Heat from the chips of a fibre-optic transceiver, up to 1.4 W, has to cross from the underside of its circuit board to a metal pedestal in the housing's cover. The pedestal is 13 × 11 mm and faces the board at a nominal distance of 0.8 mm, which varies with the thickness of the board and the castings. The filling must also push the board gently away from the pedestal, on to its ledges, without shorting it; cases run at up to 70 °C, and 100,000 plugs a year each need one.

A gap that varies needs a soft filler, and the board needs an insulator, so I choose filled silicone sheet of 5 W/mK, die cut. Its own tack holds it on the pedestal during assembly.

The pad is 12 × 10 mm and 1.0 thick. Closing the cover squeezes it to 0.8, or 20 %, which takes up tolerances and gives the push on the board. The 0.5 mm margin all round leaves room to spread: 120 mm³ at 0.8 mm covers 150 mm², slightly more than the pedestal's 143.

Its resistance is 0.0008/(5 × 0.00012) = 1.3 K/W, so even the full 1.4 W costs only 1.9 K. The corners have a 0.5 mm radius.

The part in CadQuery (millimetres):

```python
"""Thermal pad."""

import cadquery as cq

PAD = (12, 10, 1)
PAD_R = 0.5


def die_cut_sheet(length, width, thickness, radius):
    return (
        cq.Workplane("XY")
        .rect(length, width)
        .extrude(thickness)
        .edges("|Z")
        .fillet(radius)
    )


result = die_cut_sheet(*PAD, PAD_R)
```
